Please design the upper half of a drone's body cover. It carries no flight load. Datum: where the arm axes meet, z up, nose +y.

- Floor shell: meets you at z = 0, outline corners (±126, ±18), (±81, ±85), (±43, ±107). Its M3 screws rise at (±24, ±96) and (±108, ±27) to z 4.5.
- Arms: two Ø25 along ±x. Four with Ø38 collars, hinged at (±50, ±86.6), leave at 60° to x and swing parallel to x.
- Lid: 152 × 198, corner radius 48, foot at z 22.8 on a gasket squeezed to 1.3. Its walls, 2 thick, lean in by 20° from the foot up. Each long side has a window 30 × 9.5, lower edge z 25.55. It must open without tools.
- Tail lamp: face 20.5 × 15.5, flange 25 × 20, 2 thick with its board, front at y −104.3, centre z −1.5.

Let cooling air in. 500 a year.

The shell has to close over six arms, hold a lid that opens by hand and admit air. I mould it in PC-ABS with 2 mm walls and 2° of draft, parted at the seam. The arm openings run down to the seam, so it lowers over the arms.

The lid sits on a ledge at z 21.5, which leaves the gasket its 1.3 mm. Each catch stands on an upright band 86 mm long and 1.5 mm thick: stiff against lift, soft sideways. Its barb catches the lid's window at z 25.6, and a pad above it takes a fingertip. A slot under each barb lets the mould's core reach it without a slide.

Eight bosses, 7.5 mm across at the seam, take M3 inserts. Two ribs behind the tail wall make a slot for the lamp's flange and board. Air enters through a sunken ramp over each side arm and two 11 × 3 mm slots beside the lid, toward the nose.

The model, in CadQuery:

```python
"""Upper shell."""

import math
import cadquery as cq

FIXED = (0, 3)
TUBE_D = 25
INSERT_D = 4
WALL, SHELL_DRAFT, SHELL_CORNER = 2, 2, 5
SHELL_PLAN = [(126, 18), (81, 85), (43, 107)]
TAIL_Y = SHELL_PLAN[-1][1]
DECK_TOP, DECK_R, DECK_EDGE = 29.5, 900, 3
FLOOR_Z = -22.5
BEAD, BEAD_H = 1.4, 2.4  # along the seam
CORNER_BEADS, CORNER_BEAD_D = [(123.3, 16.5), (37.5, 104.8)], 6.6
MOUTH_H, MOUTH_SIDE, MOUTH_END = 16, 17.8, (107, 46)  # the openings in which the arms swing
SHELL_BOSSES = [(24, 96), (108, 27)]
BOSS_D = 7.5
VENT_X, VENT_W, VENT_Z = (89, 107), 32, (20, 22.4)
NOSE_VENT, NOSE_VENT_AT = (11, 3), (85, 52)
LEDGE_Z, LEDGE_W = 21.5, 5.7
CATCH_W, CATCH_T, CATCH_SLOT, CATCH_Z, BARB = 12, 1.5, 70, 25.6, 2.1
PAD_Z = 31.5  # the barb rises to a pad that stands proud of the lid, where a fingertip clears the deck
BAND_L, BAND_TOP = 86, 27.5  # the upright band that carries a catch: stiff against lift, soft sideways
LID = (152, 198)
LID_CORNER = 48
WINDOW = (20.5, 15.5)
WINDOW_Z = -1.5
FLANGE_T = 1.2
WINDOW_FLANGE = (25, 20)
WINDOW_Y = TAIL_Y - 2.7
SLOT_RIB_X, SLOT_RIB_T, SLOT_RIB_L, SLOT_PLAY = 10.5, 1.3, 4.5, 0.1  # ribs of both shells stand behind the window and its board
HINGE_R, FOLD = 100, 60
NOSE_X = 33
CONE_L = 5
THREAD_PITCH = 1.5
COLLAR_TURNS = 6  # the collar is unscrewed this far before its arm folds
COLLAR_D = 38
COLLAR_L = 18
COLLAR_X = NOSE_X - CONE_L
LAMP_T = 0.8


def four(*points):
    """The points and their mirror images in both axes."""
    return [(sx * x, sy * y) for x, y in points for sx, sy in ((1, 1), (-1, 1), (-1, -1), (1, -1))]


def all_round(quarter):
    """A whole outline from its first quarter."""
    half = quarter + [(-x, y) for x, y in reversed(quarter)]
    return half + [(-x, -y) for x, y in half]


def turn(body, angle):
    """The body turned about z."""
    return body.rotate((0, 0, 0), (0, 0, 1), angle)


def drafted(outline, z0, z1, draft):
    """The outline, true at z0, drawn out to z1 and narrowing by the draft (widening if that is negative)."""
    end = outline.offset2D(-abs(z1 - z0) * math.tan(math.radians(draft)), "intersection")[0]
    wires = [outline.moved(cq.Location((0, 0, z0))), end.moved(cq.Location((0, 0, z1)))]
    return cq.Workplane(obj=cq.Solid.makeLoft(wires, True))


def filleted(outline, radius):
    """The outline with all its corners rounded."""
    face = cq.Face.makeFromWires(outline)
    return face.fillet2D(radius, face.Vertices()).outerWire()


def rounded(width, length, radius, at=(0, 0)):
    x, y = at
    corners = [(x + sx * width / 2, y + sy * length / 2) for sx, sy in ((1, 1), (-1, 1), (-1, -1), (1, -1))]
    return filleted(cq.Wire.makePolygon(corners, close=True), radius)


def pin(d, z0, z1, draft=0.5):
    """A round boss or core pin, d across at z0 and narrowing toward z1."""
    r = d / 2 - abs(z1 - z0) * math.tan(math.radians(draft))
    return (
        cq.Workplane("XZ")
        .polyline([(0, z0), (d / 2, z0), (r, z1), (0, z1)])
        .close()
        .revolve(360, (0, 0, 0), (0, 1, 0))
    )


def placed(body, points):
    """A copy of the body at each of the points."""
    solid = body.val()
    return cq.Workplane("XY").pushPoints(points).eachpoint(lambda loc: solid.moved(loc), True)


def crown(top, radius):
    return cq.Workplane("XZ", origin=(0, 0, top - radius)).sphere(radius)


def shell_plan(inset=0):
    outline = cq.Wire.makePolygon(all_round(SHELL_PLAN), close=True)
    if inset:
        outline = outline.offset2D(-inset, "intersection")[0]
    return filleted(outline, SHELL_CORNER - inset)


def lid_plan(inset=0):
    return rounded(LID[0] - 2 * inset, LID[1] - 2 * inset, LID_CORNER - inset)


def deck_body(inset=0):
    """The upper shell as a solid, or the room that lies inset inside it."""
    return (
        drafted(shell_plan(inset), 0, DECK_TOP + 1, SHELL_DRAFT)
        .intersect(crown(DECK_TOP - inset, DECK_R - inset))
        .faces("%SPHERE")
        .edges()
        .fillet(DECK_EDGE - inset * 0.9)
    )


def wall_openings():
    """What the arms and the tail window take out of both shells."""
    # round-ended toward the tail, where the fixed part of the arm's hinge, 34.2 across, passes
    flat = math.sqrt(MOUTH_SIDE**2 - MOUTH_H**2)
    mouth = (
        cq.Workplane("YZ", origin=(HINGE_R + 3, 0, 0))
        .moveTo(24, -MOUTH_H)
        .lineTo(24, MOUTH_H)
        .lineTo(-flat, MOUTH_H)
        .threePointArc((-MOUTH_SIDE, 0), (-flat, -MOUTH_H))
        .close()
        .extrude(20)
    )

    # along the slanted wall, where the folded arm lies
    (x0, y0), (x1, y1) = SHELL_PLAN[:2]
    along = (x1 - x0, y0 - y1, 0)
    wall = cq.Plane((MOUTH_END[0], -MOUTH_END[1], 0), along, (-along[1], along[0], 0))
    sweep = (
        cq.Workplane("XY")
        .box(60, 2 * MOUTH_H, 12)
        .edges("|Z")
        .fillet(MOUTH_H - 4)
        .translate((30, 0, 0))
        .val()
        .moved(cq.Location(wall))
    )

    # room for the collar of a folded arm, wherever it stands on its thread
    collar = (
        cq.Workplane("YZ", origin=(COLLAR_X - 0.5, 0, 0))
        .center(-1, 0)
        .slot2D(COLLAR_D + 3, COLLAR_D + 1)
        .extrude(COLLAR_L + COLLAR_TURNS * THREAD_PITCH + 1)
    )
    collar = turn(collar, FOLD).translate((HINGE_R, 0, 0))

    corner = turn(mouth, 60 * 5).union(sweep).union(turn(collar, 60 * 5))
    corners = [corner, corner.mirror("YZ"), corner.mirror("XZ"), turn(corner, 180)]

    tube = (
        cq.Workplane("YZ", origin=(SHELL_PLAN[0][0] - 1, 0, 0))
        .circle(TUBE_D / 2 + 0.4)
        .extrude(5, both=True)
    )
    side = WINDOW[0] / 2 + 0.15
    top, bottom = WINDOW_Z + WINDOW[1] / 2 + 0.15, WINDOW_Z - WINDOW[1] / 2 - 0.15
    window = (
        cq.Workplane("XZ", origin=(0, 4 - TAIL_Y, 0))
        .polyline([(side, bottom), (side + 0.15, 0), (side, top), (-side, top), (-side - 0.15, 0), (-side, bottom)])
        .close()
        .extrude(8)
        .edges("|Y")
        .edges("<Z or >Z")
        .fillet(2)
    )
    return [*corners, *(turn(tube, 60 * k) for k in FIXED), window]


def corner_beads(end):
    """The upright beads on the corners beside the fixed arms, the nose and the tail, from the seam to the height end."""
    bead = pin(CORNER_BEAD_D, 0, end, SHELL_DRAFT).faces(">Z").edges().fillet(2)
    return placed(bead, four(*CORNER_BEADS))


def vent(side, skin=0):
    """The sunken ramp of an air inlet over a fixed arm; with skin, the plastic round it."""
    (x0, x1), (z0, z1) = VENT_X, VENT_Z
    above_ramp = (
        cq.Workplane("XZ")
        .polyline([
            (2 * x0 - x1, 2 * z0 - z1 - skin),
            (2 * x1 - x0, 2 * z1 - z0 - skin),
            (2 * x1 - x0, DECK_TOP + 10),
            (2 * x0 - x1, DECK_TOP + 10),
        ])
        .close()
        .extrude(VENT_W, both=True)
    )
    plan = rounded(x1 - x0 + 2 * skin, VENT_W + 2 * skin, 1.5 + skin, ((x0 + x1) / 2, 0))
    scoop = drafted(plan, DECK_TOP, z0 - 4, 2).intersect(above_ramp)
    return turn(scoop, 90 - 90 * side)


def air_slots():
    """At the foot of each ramp, and beside the lid toward the nose."""
    ramps = [drafted(rounded(3, VENT_W - 6, 1, (side * (VENT_X[0] + 2.4), 0)), VENT_Z[0] + 2, VENT_Z[0] - 3, 2) for side in (1, -1)]
    return ramps + [drafted(rounded(*NOSE_VENT, 1, (side * NOSE_VENT_AT[0], NOSE_VENT_AT[1])), DECK_TOP - 3, LEDGE_Z - 1.5, 2) for side in (1, -1)]


def catch_slot(side):
    """Frees the band that carries a catch, and lets the mould reach under its barb."""
    x = LID[0] / 2 - LEDGE_W + CATCH_T
    return drafted(rounded(BARB + 0.4, CATCH_SLOT, 0.6, (side * (x + BARB / 2 + 0.2), 0)), LEDGE_Z, LEDGE_Z - WALL - 1, -1)


def window_ribs(end):
    """Two ribs from the floor or the deck at the height end to the seam; with the tail wall they make a slot for the window's flange and board."""
    side = math.copysign(1, end)
    back, edge = FLANGE_T + LAMP_T + SLOT_PLAY - WINDOW_Y, WINDOW_Z + side * (WINDOW_FLANGE[1] / 2 + 0.3)
    rib = (
        cq.Workplane("YZ")
        .polyline([
            (1.3 - TAIL_Y, end), (1.3 - TAIL_Y, edge), (back, edge), (back + 0.1, side * 1.5), (back + 0.9, side * 0.3),
            (back + SLOT_RIB_L - 2, side * 0.3), (back + SLOT_RIB_L, end),
        ])
        .close()
        .extrude(SLOT_RIB_T, both=True)
        .intersect(drafted(rounded(SLOT_RIB_T, 20, 0.3, (0, back)), end, 0, 0.5))
    )
    return [rib.translate((x, 0, 0)) for x in (SLOT_RIB_X, -SLOT_RIB_X)]


def make_upper_shell():
    boss_places = four(*SHELL_BOSSES)
    bosses = placed(pin(BOSS_D, 0, DECK_TOP, -1), boss_places)

    hatch = (
        cq.Workplane("XY", origin=(0, 0, LEDGE_Z - WALL - 1))
        .rect(LID[0] - 2 * LEDGE_W, LID[1] - 2 * LEDGE_W)
        .extrude(WALL + 1.1)
        .edges("|Z")
        .fillet(LID_CORNER - LEDGE_W)
        .cut(bosses)
    )

    room = deck_body(WALL).cut(drafted(lid_plan(-WALL - 0.4), LEDGE_Z - WALL, DECK_TOP, -SHELL_DRAFT))
    for side in (1, -1):
        room = room.cut(vent(side, WALL * 0.9))
    room = room.cut(bosses)
    for rib in window_ribs(LEDGE_Z + 1):
        room = room.cut(rib)

    x = LID[0] / 2 - LEDGE_W
    band = (
        cq.Workplane("XZ")
        .polyline([(x, LEDGE_Z), (x + CATCH_T, LEDGE_Z), (x + CATCH_T - 0.1, BAND_TOP), (x + 0.1, BAND_TOP)])
        .close()
        .extrude(BAND_L / 2, both=True)
    )
    barb = (
        cq.Workplane("XZ")
        .polyline([
            (x + 0.4, LEDGE_Z), (x + CATCH_T, LEDGE_Z), (x + CATCH_T, CATCH_Z), (x + CATCH_T + BARB, CATCH_Z),
            (x + CATCH_T + BARB - 0.1, PAD_Z), (x + CATCH_T + 0.6, PAD_Z + 1.4), (x + 0.7, PAD_Z + 1.4),
        ])
        .close()
        .extrude(CATCH_W / 2, both=True)
    )
    catch = band.union(barb)

    shell = (
        deck_body()
        .union(drafted(shell_plan(-BEAD), 0, BEAD_H, 15))
        .union(corner_beads(-FLOOR_Z - 2.5))
        .cut(room)
        .cut(drafted(lid_plan(-0.4), LEDGE_Z, DECK_TOP + 1, -SHELL_DRAFT))  # seat of the lid
        .cut(hatch)
    )
    for side in (1, -1):
        shell = shell.cut(catch_slot(side))
    shell = shell.union(catch).union(turn(catch, 180))
    for opening in [vent(1), vent(-1), *air_slots(), *wall_openings()]:
        shell = shell.cut(opening)
    return (
        shell
        .cut(placed(pin(INSERT_D, 0, 4.5, 0), boss_places))
        .cut(placed(pin(3.5, 4.5, LEDGE_Z - WALL - 0.5), boss_places))
    )


result = make_upper_shell()
```
